A technician who sets up the robot must see when the forearm's roll axis stands at zero. Your piece is the fixed half of that mark.

It sits on a flat milled on a round flange of 130 mm diameter. The flat lies 63 mm from the axis and is 32 mm long round the flange and 12 mm wide along the axis. It has two M3 threads 12 mm apart, in the middle of its width. Beside it turns a second flange of the same diameter, 1 mm away, with a tick 2 mm wide cut in its rim.

The motor makes 80 turns for one of the arm, and the mark must be right to better than half a motor turn: 2.25°, or 2.5 mm at the rim. It must stay readable in spatter and shouldn't stand out more than 2 mm beyond the rims. 400 a year.

Only the position of one mark matters, so this is a flat plate with a notch. It is 30 x 10 x 1.5 mm and fits the flat with 1 mm to spare on every side. Its face lies 64.5 mm from the axis, so its middle stays inside the 65 mm rim; its ends and the low screw heads stand out by less than 2 mm.

The notch is 2 mm wide, like the tick, and is cut in the middle of the long edge that faces the moving flange. Two equal gaps in line are easy to judge by eye, well within 2.5 mm. A cut notch can still be found after spatter or cleaning, where print would go.

The plate is laser-cut from 5052, so notch and both 3.4 mm screw holes come in one cut. Anodising keeps it bright against the painted flange.

The part in build123d (millimetres):

```python
"""Zero plate. z = 0 is its back, which lies on the flat, 63 mm from the roll axis; +x points to the moving flange."""

from build123d import *

CLEAR = {2: 2.4, 2.5: 2.9, 3: 3.4, 4: 4.5, 5: 5.5, 6: 6.6, 8: 9, 10: 11, 12: 13.5, 16: 18}
ZERO_PLATE, ZERO_TICK = (10, 30, 1.5), (2, 1)  # the tick's width and depth
ABOVE = (Align.CENTER, Align.CENTER, Align.MIN)


def facing(origin, normal, x_dir=None):
    """A place on a face: its z points out of the work."""
    return Plane(origin, x_dir=x_dir, z_dir=normal).location


def top(z, spots=((0, 0),), way=1):
    return [facing((x, y, z), (0, 0, way), (1, 0, 0)) for x, y in spots]


def raised(places, by):
    return [place * Pos(0, 0, by) for place in places]


def peg(places, d, high, mode=Mode.ADD):
    with Locations(*places):
        Cylinder(d / 2, high, align=ABOVE, mode=mode)


def drill(places, d, depth, above=0):
    """Holes; a thread is drawn at its major diameter."""
    peg(raised(places, -depth), d, depth + above, Mode.SUBTRACT)


def oblong(w, h, r=0, at=(0, 0)):
    with BuildSketch() as shape:
        with Locations(at):
            SlotOverall(w, h) if 2 * r == h < w else RectangleRounded(w, h, r) if r else Rectangle(w, h)
    return shape.sketch.face()


def upright(face, z0, z1, taper=0, mode=Mode.ADD):
    """Extrudes a face of the XY plane from z0 to z1, narrowing by taper."""
    extrude(Pos(0, 0, z0) * (face if z1 > z0 else -face), abs(z1 - z0), taper=taper, mode=mode)


ZERO_SPOTS = [(0, -6), (0, 6)]

with BuildPart() as plate:
    upright(oblong(*ZERO_PLATE[:2], 1), 0, ZERO_PLATE[2])
    drill(top(ZERO_PLATE[2], ZERO_SPOTS), CLEAR[3], ZERO_PLATE[2])
    upright(oblong(4, ZERO_TICK[0], 0, (ZERO_PLATE[0] / 2, 0)), 0, ZERO_PLATE[2], mode=Mode.SUBTRACT)

result = plate.part
```
